- Job: carry one side of a small drone's tilting camera, and let the camera's cable out along the tilt axis.
- Datum: the outer face of the fork arm, depth measured inward.
- Arm: 1 mm thick, with a 4 mm hole.
- Bearing: 4 mm bore, from 2.8 to 4.8 mm deep. Its inner ring must stay still on the pin.
- Cable: 0.9 mm thick, finished with a plug that passes a 4 mm hole but nothing much smaller. It twists up to 120° each way and must not rub on an edge.
- Outside the arm there is room for the pin 8 mm across and 1.5 mm deep. Beyond that, the cable has about 2 mm more in which to turn toward the drone's tail.
- Load: 1 N, from the 5 g camera in a 20 g stop.
- Quantity: 500,000 a year.

The plug is the difficulty: it passes the 4 mm holes but no bore that a 4 mm pin could have. So the plug goes through first, and the pin is then clipped round the cable through a 1 mm slot along its whole length. Its 2 mm bore leaves the 0.9 mm cable free to twist, and the bore's outer mouth is rounded. Left sharp, the two edges where the slot opens into the bore could rub the cable along the pin's whole length, so they are rounded by 0.2 mm, right through both mouths.

The shank is 4.08 mm across and 5 mm long, so it reaches through the bearing. The slot lets it close a little as it is pressed into arm and bearing, after a 0.3 mm lead-in. A 6 mm flange, 0.7 mm thick, sets the depth, and takes a drop of adhesive on the outside, away from the bearing.

PA6 is springy enough for this, and 1 N is a light load. It is injection moulded in a simple two-part tool, with the slot along the draw.

The model, in CadQuery:

```python
"""Pivot pin."""

import cadquery as cq

PIVOT_D = 4
PIVOT_BORE = 2
PIVOT_FLANGE_D, PIVOT_FLANGE_T, PIVOT_L, PIVOT_LEAD, PIVOT_SLOT, PIVOT_PRESS = 6, 0.7, 5, 0.3, 1, 0.08
PIVOT_SLOT_R = 0.2  # where the slot opens into the bore, so that the cable rubs on no edge

shank, bore = (PIVOT_D + PIVOT_PRESS) / 2, PIVOT_BORE / 2
outer_mouth = PIVOT_FLANGE_T - 0.1
pin = (
    cq.Workplane("XZ")
    .moveTo(bore + outer_mouth, -PIVOT_FLANGE_T)
    .lineTo(PIVOT_FLANGE_D / 2, -PIVOT_FLANGE_T)
    .lineTo(PIVOT_FLANGE_D / 2, 0)
    .lineTo(shank, 0)
    .lineTo(shank, PIVOT_L - PIVOT_LEAD)
    .lineTo(shank - PIVOT_LEAD, PIVOT_L)
    .lineTo(bore + PIVOT_LEAD, PIVOT_L)
    .tangentArcPoint((bore, PIVOT_L - PIVOT_LEAD), relative=False)
    .lineTo(bore, -PIVOT_FLANGE_T + outer_mouth)
    .tangentArcPoint((bore + outer_mouth, -PIVOT_FLANGE_T), relative=False)
    .close()
    .revolve(360, (0, 0, 0), (0, 1, 0))
)
slot = (
    cq.Workplane("XY", origin=(-PIVOT_FLANGE_D / 4 - 0.3, 0, -1))
    .rect(PIVOT_FLANGE_D / 2, PIVOT_SLOT)
    .extrude(PIVOT_L + 2, taper=-0.6)
)
pin = pin.cut(slot)
pin = pin.edges().filter(lambda e: -bore < e.positionAt(0.5).x < 0).fillet(PIVOT_SLOT_R)  # it runs on through both mouths

result = pin
```
